Each rocker of a test rover turns on a shaft held by two of these supports, eight of which are needed a year. Each holds a 20 x 42 x 12 mm sealed bearing with its axis 76 mm above a flat plate, which has 5.5 mm screw holes 20 mm either side of the axis and 4 mm dowels 10 mm either side, all in one line across the shaft. Gear force on the shaft and a side push on a wheel together load a bearing with up to about 4 kN crosswise. The outer support of each pair also holds a 14 mm steel pin, 60 mm straight below the shaft and parallel to it, which takes 1100 N crosswise at 33.5 mm from the support's face when the rocker reaches its stop.

Two bearings have to line up without hand fitting, so position comes from the dowels and the screws only clamp. I mill the block from 6061-T6, 16 mm thick and 52 mm wide. The bearing's seat is 12 mm deep, and a 36 mm hole leaves a 4 mm shoulder behind the outer ring.

In the foot, one dowel has a round hole and the other a 4 x 5 mm slot that points at it. The slot stops the block from turning but accepts small errors in the dowels' spacing. Two M5 threads, 12 mm deep, hold it down.

The reamed hole for the stop pin runs through the full 16 mm, with 9 mm of metal between it and the foot. Every block has this hole, though only the outer ones use it, so one piece fits all four places.

The part in CadQuery (millimetres):

```python
"""Pillow block. The origin is on the shaft's axis, in the face behind the bearing's shoulder; y points up, z along the shaft, and the foot is at y = -76."""

import cadquery as cq

PITCH = {3: 0.5, 4: 0.7, 5: 0.8, 6: 1, 12: 1.75}
N7, LEAD_IN, EDGE_BREAK = 0.01, 0.5, 0.3  # a bearing's housing, under size; chamfers at the bearing's seat, and round the mouths of the reamed holes and the dowel slot

PIVOT_Z = 386
STOP_RADIUS = 60
STOP_D = 14
DOWEL_D = 4
DOWEL_DEPTH = 7
DOWEL_SLOT_L = 5
BLOCK_W = 52
BLOCK_T = 16
BLOCK_SHOULDER = 36
BLOCK_SEAT = (42 - N7, 12)
FLOOR_Z = 300
CROSS_T = 10
BLOCK_H = PIVOT_Z - FLOOR_Z - CROSS_T
BLOCK_SCREW_X = 20
BLOCK_DOWEL_X = 10
SCREW_D = 5
SCREW_DEPTH = 12


def foot_hole(x, d, depth, drill_d, drill_depth):
    """A blind hole up into the foot, with the deeper drill that starts it."""
    return (
        cq.Workplane("XY")
        .polyline([
            (0, 0),
            (d / 2, 0),
            (d / 2, depth),
            (drill_d / 2, depth),
            (drill_d / 2, drill_depth),
            (0, drill_depth + 0.3 * drill_d),
        ])
        .close()
        .revolve(360, (0, 0), (0, 1))
        .translate((x, -BLOCK_H, BLOCK_T / 2))
    )


half = BLOCK_W / 2
block = (
    cq.Workplane("XY")
    .center(0, (half - BLOCK_H) / 2)
    .rect(BLOCK_W, half + BLOCK_H)
    .extrude(BLOCK_T)
    .edges("|Z and >Y").fillet(20)
    .edges("|Z and <Y").fillet(1)
)

# bearing seat and stop hole
block = (
    block.faces(">Z").workplane(origin=(0, 0, BLOCK_T))
    .cboreHole(BLOCK_SHOULDER, *BLOCK_SEAT)
    .faces(">Z").workplane(origin=(0, -STOP_RADIUS, BLOCK_T))
    .hole(STOP_D)
    .edges(cq.selectors.NearestToPointSelector((0, 0, BLOCK_T))).chamfer(LEAD_IN)
    .edges(cq.selectors.NearestToPointSelector((0, -STOP_RADIUS, BLOCK_T))).chamfer(EDGE_BREAK)
)

# tapped holes, dowel hole and dowel slot in the foot
pitch = PITCH[SCREW_D]
for way in (-1, 1):
    block = block.cut(foot_hole(way * BLOCK_SCREW_X, SCREW_D, SCREW_DEPTH, SCREW_D - pitch, SCREW_DEPTH + 3 * pitch))
block = block.cut(foot_hole(-BLOCK_DOWEL_X, DOWEL_D, DOWEL_DEPTH, DOWEL_D - 0.2, DOWEL_DEPTH + 1))

slot = (
    cq.Workplane("XZ", origin=(BLOCK_DOWEL_X, -BLOCK_H, BLOCK_T / 2))
    .slot2D(DOWEL_SLOT_L, DOWEL_D)
    .extrude(-DOWEL_DEPTH)
)
block = block.cut(slot)

reach = BLOCK_DOWEL_X + DOWEL_SLOT_L
mouths = cq.selectors.BoxSelector(
    (-reach, -BLOCK_H - 0.1, BLOCK_T / 2 - DOWEL_D),
    (reach, -BLOCK_H + 0.1, BLOCK_T / 2 + DOWEL_D),
)
result = block.edges(mouths).chamfer(EDGE_BREAK)
```
